- Job: lies loose on steel plate and guides a small motor carriage past a gas cutting torch.
- Wheels: two lines, 94 mm either side of the track's centre line. All treads are 12 mm wide with 0.5 mm edge chamfers; front and rear wheels touch 351 mm apart.
- The line on the torch's side must steer within 0.3 mm each way. The other only carries, and must forgive small gauge errors.
- The carriage's lowest part hangs 5.2 mm above the bottom of its treads.
- Load: about 14 kg rolling, with the track supported by the plate.
- Run: at least 1.2 m with all wheels on the track.
- Carried by one person: under 9 kg, at most 2 m long and 250 mm wide.
- Surroundings: sparks, slag and scale.
- 3,000 a year, without costly long tooling.

The wheels need two guides and the carrier needs low mass. Both come from one flat S235 plate, 1,800 × 212 × 4.76 mm, laser-cut and then milled, with no forming tool.

- **Grooves:** 2 mm deep, leaving 2.76 mm of steel under the wheels. The torch-side groove is 12.4 mm wide, so a 12 mm tread has 0.2 mm each side. The other is 13 mm, for gauge error. The plate's top stands 3.2 mm below the carriage's lowest part.
- **Holes:** 72 of 50 mm, in three staggered rows. They cut the mass from 13.4 to 8.1 kg. The narrowest web between two holes is 11.6 mm.
- **Length:** 1,800 − 351 leaves 1,449 mm of run before any margin at the end.

The far end has a notch of 112 × 40 mm. Outer corners are rounded 2 mm for handling, and paint protects the steel.

CAD program (CadQuery, mm):

```python
"""Track."""

import cadquery as cq

TRACK_L, TRACK_W, TRACK_T = 1800, 212, 4.76
GAUGE, GROOVE_DEPTH = 188, 2
GROOVES = list(zip((-GAUGE / 2, GAUGE / 2), (12.4, 13)))  # x, width: the torch's side guides, the other takes the gauge's error
TRACK_HOLE, TRACK_PITCH, TRACK_ROW, TRACK_FIRST, TRACK_COUNT = 50, 66, 52, 75, 24
TRACK_HOLES = [(row * TRACK_ROW, TRACK_FIRST + (k + abs(row) / 2) * TRACK_PITCH) for row in (-1, 0, 1) for k in range(TRACK_COUNT)]
NOTCH_W, NOTCH_L = 112, 40
RAIL_Z = TRACK_T - GROOVE_DEPTH

TRACK_OUTLINE = [(-TRACK_W / 2, 0), (TRACK_W / 2, 0), (TRACK_W / 2, TRACK_L), (NOTCH_W / 2, TRACK_L), (NOTCH_W / 2, TRACK_L - NOTCH_L),
                 (-NOTCH_W / 2, TRACK_L - NOTCH_L), (-NOTCH_W / 2, TRACK_L), (-TRACK_W / 2, TRACK_L)]

track = (
    cq.Workplane("XY")
    .polyline(TRACK_OUTLINE)
    .close()
    .extrude(TRACK_T)
    .edges("|Z exc (<Y or >Y)")
    .fillet(4)
    .edges("|Z and (<Y or >Y)")
    .fillet(2)
)

holes = cq.Workplane("XY").pushPoints(TRACK_HOLES).circle(TRACK_HOLE / 2).extrude(TRACK_T)
track = track.cut(holes)

for x, width in GROOVES:
    groove = cq.Workplane("XY", origin=(x, 0, RAIL_Z)).box(width, TRACK_L, GROOVE_DEPTH, centered=(True, False, False))
    track = track.cut(groove)

result = track
```
